A parcel station stands on four screw-adjusted feet, one in each corner of its welded steel plinth. This part joins a foot to the plinth.

- Two plinth walls, 4 mm thick, meet at a right angle. The foot's axis is 30 mm from the inner face of each.
- The foot has an M20 stud, which reaches up to 125 mm above the ground.
- A lock nut, 30 mm across flats and 18 mm high, tightens against the part from below, at 84 mm above the ground.
- The walls are cut away below 80 mm at the corner, to let a spanner in.
- Worst load: the 650 kg station set down on one corner, 6.4 kN upward.
- Outdoors, in splashed water. 400 a year.

The foot pushes up 30 mm away from both walls, so the part is a small bracket that also has to hold a thread. A plain block of plate does both. It is laser cut from 20 mm S235, which welds to the plinth and is powder coated with it.

At 60 x 60 mm the block touches both walls when its hole is in the middle. If one wall alone carried it, the moment would be 6,400 x 30 = 192 N m over a section of 60 x 20 mm, or 48 MPa.

The 20 mm thickness gives the M20 thread one diameter of engagement, so no separate nut has to be welded on. The lock nut is under 35 mm across its corners and bears fully on the underside. The underside lies 4 mm above the cut-outs, so both weld seams have wall behind them. The corners are rounded by 4 mm.

The model, in build123d:

```python
"""Foot plate. Its underside is at z = 0, which is 84 mm above the ground."""

from build123d import *

FOOT_PLATE = 60
FOOT_PLATE_T = 20
ADD, CUT = Mode.ADD, Mode.SUBTRACT
CENTRE = [(0, 0)]


def level(z=0):
    """Sketch plane (x, y) at a height; depths run up."""
    return Plane.XY.offset(z)


def slab(plane, width, height, radius, depth, spots=CENTRE, mode=ADD, draft=0):
    with BuildSketch(plane) as outline:
        with Locations(*spots):
            RectangleRounded(width, height, radius)
    extrude(outline.sketch, depth, dir=plane.z_dir, taper=draft, mode=mode)


def boss(plane, diameter, depth, spots=CENTRE, mode=ADD, draft=0):
    with BuildSketch(plane) as outline:
        with Locations(*spots):
            Circle(diameter / 2)
    extrude(outline.sketch, depth, dir=plane.z_dir, taper=draft, mode=mode)


def holes(plane, diameter, depth, spots=CENTRE):
    boss(plane, diameter, depth, spots, CUT)


with BuildPart() as part:
    slab(level(), FOOT_PLATE, FOOT_PLATE, 4, FOOT_PLATE_T)
    holes(level(), 20, FOOT_PLATE_T)

result = part.part
```
